Design the seat for a leg bracket on the welded frames of a motion platform. Each frame, base and table, has three such seats, so 120 are needed a year.

With the middle of the seat's face as datum:

- The bracket's foot measures 186 by 204 mm and is 20 mm thick.
- Four M12 x 35 screws pass through it at x = ±78, y = ±90.
- Two dowels, 10 mm by 30, stand at x = ±78, y = 0. The seat must grip half their length.
- Two leg pivots lie 60 mm above the face, at y = ±51. At working pressure each leg pushes with up to 20 kN and pulls with up to 10 kN. If it is locked while it moves, its relief valves open at 250 bar, which is 31 kN pushing and 16 kN pulling.
- The seat is welded to a solid block on the base, and to hollow beams under the table.
- Welding distorts the frames, yet the three seats of a frame must end up in one plane and in exact position.

Position after welding is the real problem, so the piece is made to be finished on the frame. It is laser-cut from thicker S235 plate as a plain blank and welded in. The three pads of a frame are then faced to one height, and drilled, tapped and reamed from one jig.

Finished, it is 20 mm thick and 186 by 204 mm, the same as the bracket's foot. An M12 x 35 screw leaves 15 mm below the bracket, and the thread runs through the whole plate, so no screw can bottom in it. The block or a beam lies behind each of these holes by then, so the tapping drill runs 6 mm on into it, as room for the tap's lead. Two legs pulling together put about 5 kN of direct load on each screw at working pressure, and 8 kN when both are locked while they move.

The two dowel holes are reamed to 9.98 mm. They hold the dowels tightly while a bracket is lifted off and put back.

The faces stay bare, because paint under a bracket would spoil the common height.

The part in FreeCAD (millimetres):

```python
"""Pad. The origin is the middle of its welded underside; the bracket's face, the brief's datum, lies at z = 20."""

import FreeCAD as App
import Part
from FreeCAD import Vector

SIDES = (-1, 1)
PAD_L, PAD_W, PAD_T = 186, 204, 20
BOLT_X, BOLT_Y = 78, 90
DOWEL_D = 10
DOWEL_GRIP = 0.02


def corners(a, b):
    return [(i * a, j * b) for i, j in ((1, 1), (-1, 1), (-1, -1), (1, -1))]


PAD_HOLES = [Part.makeCylinder(12 / 2, PAD_T, Vector(x, y, 0)) for x, y in corners(BOLT_X, BOLT_Y)]
PAD_HOLES += [Part.makeCylinder((DOWEL_D - DOWEL_GRIP) / 2, PAD_T, Vector(s * BOLT_X, 0, 0)) for s in SIDES]

pad = Part.makeBox(PAD_L, PAD_W, PAD_T, Vector(-PAD_L / 2, -PAD_W / 2, 0))
pad = pad.cut(PAD_HOLES)

result = pad
Part.show(result)
```
